- Roll control surface of a drone's wing; the same piece serves left and right. 120 a year.
- Datum: the hinge axis, and the middle of the surface's length.
- It turns ±20° on a fixed 5 mm carbon rod.
- Two lugs carry the rod, 117 mm to each side of the middle. They are 3 mm thick, with eyes of 4.5 mm radius, and come from ahead.
- The fixed spar's face lies 10 mm ahead of the hinge.
- Space along the hinge: 709 mm. Its inner end is square to the hinge. Its outer end, the wing tip's face, is 2.2° off square and comes 2.3 mm closer at the trailing edge.
- The wing is 19 mm deep at the hinge at the inner end and 15 mm at the outer end. Its trailing edge is 62 mm behind the hinge, 4.6 mm below it and 1.2 mm thick.
- A control horn is bonded underneath near the inner end, 5 to 26 mm behind the hinge.
- Hinge moment 0.5 N m. Surfaces reach 50 °C in the sun.

Both ailerons can be one constant section, so I extrude a hollow polycarbonate profile, saw it to 704.5 mm and cut two slots. One die then serves left and right.

- **Nose radius 8.5 mm.** The wing's half depth runs from 9.5 to 7.5 mm, so the step to its skin stays near 1 mm at either end. The nose clears the spar by 1.5 mm at every angle, because it is round about the hinge.
- **Walls 0.9 mm.** The closed cells resist twist from the horn at one end. A web at the hinge supports the rod's bore.
- **Bore 5.25 mm.** It turns freely on the 5 mm rod.
- **Slots 5 mm wide.** They leave 1 mm on each side of a lug and 1 mm behind its eye.
- **Length.** Over 30 K polycarbonate grows 704 x 0.000067 x 30 = 1.4 mm, while carbon hardly does. The space leaves about 4.5 mm at the hinge and 2.2 mm at the trailing edge, where the wing tip comes closer, so it still fits when hot.
- **Flat underside.** The horn bonds there directly.

The model, in CadQuery:

```python
"""Aileron, drawn with its trailing edge level with the hinge. In the wing, neutral is 4.2 degrees trailing edge down."""

from math import acos, atan, cos, hypot, pi, sin, tan
import cadquery as cq

PLY = 3
TIP_Y = 1503
WING_ROWS = ((125, 6, -293, 46), (TIP_Y, -54, -241, 22))  # y, leading edge, trailing edge, thickness
TRAILING_EDGE = 1.2
AILERON_Y = (795, 1499)

CHORD = 62  # hinge to trailing edge
NOSE = 8.5  # radius about the hinge
WIRE = 5  # hinge rod
PROFILE_WALL, HINGE_PLAY = 0.9, 0.25
LUG_WALL, LUG_PLAY = 2, 1  # two lugs carry the rod of each aileron and elevator

AILERON_SWEEP = atan((WING_ROWS[1][2] - WING_ROWS[0][2]) / (WING_ROWS[1][0] - WING_ROWS[0][0]))
AILERON_LENGTH = (AILERON_Y[1] - AILERON_Y[0]) / cos(AILERON_SWEEP)


def surface_profile(length):
    """A round nose about the hinge rod, flat faces to the trailing edge, and hollow cells."""
    end = cq.Workplane("XZ", origin=(0, length / 2, 0))

    def outline(tail, inset=0):
        x, y = flank(0, inset)
        aft, half = flank(tail, inset)
        return (
            end.moveTo(x, y)
            .threePointArc((NOSE - inset, 0), (x, -y))
            .lineTo(aft, -half)
            .lineTo(aft, half)
            .close()
            .extrude(length)
        )

    return (
        outline(CHORD)
        .cut(outline(CHORD * 0.86, PROFILE_WALL))
        .union(end.circle(WIRE / 2 + 1.2).extrude(length))
        .union(end.rect(PROFILE_WALL, 2 * NOSE - 1).extrude(length))
        .cut(end.circle((WIRE + HINGE_PLAY) / 2).extrude(length))
    )


def flank(aft, inset=0):
    """The point of a surface's flat face that lies so far behind the hinge; at 0, where it leaves the nose."""
    slope = pi / 2 - acos(NOSE / hypot(CHORD, TRAILING_EDGE / 2)) - atan(TRAILING_EDGE / 2 / CHORD)
    radius = NOSE - inset
    return (-aft, radius / cos(slope) - aft * tan(slope)) if aft else (-radius * sin(slope), radius * cos(slope))


def thirds(length):
    """From a surface's middle to its hinge lugs."""
    return -length / 6, length / 6


def lug_eye():
    return WIRE / 2 + LUG_WALL


def lug_slot():
    """Width of the slot in a surface's nose, and its floor behind the hinge."""
    return PLY + 2 * LUG_PLAY, -lug_eye() - LUG_PLAY


length = AILERON_LENGTH
lugs = thirds(AILERON_LENGTH)

wide, floor = lug_slot()
slots = (
    cq.Workplane("XY")
    .pushPoints([(floor, y) for y in lugs])
    .box(20 - floor, wide, 40, centered=(False, True, True))
)

result = surface_profile(length).cut(slots)
```
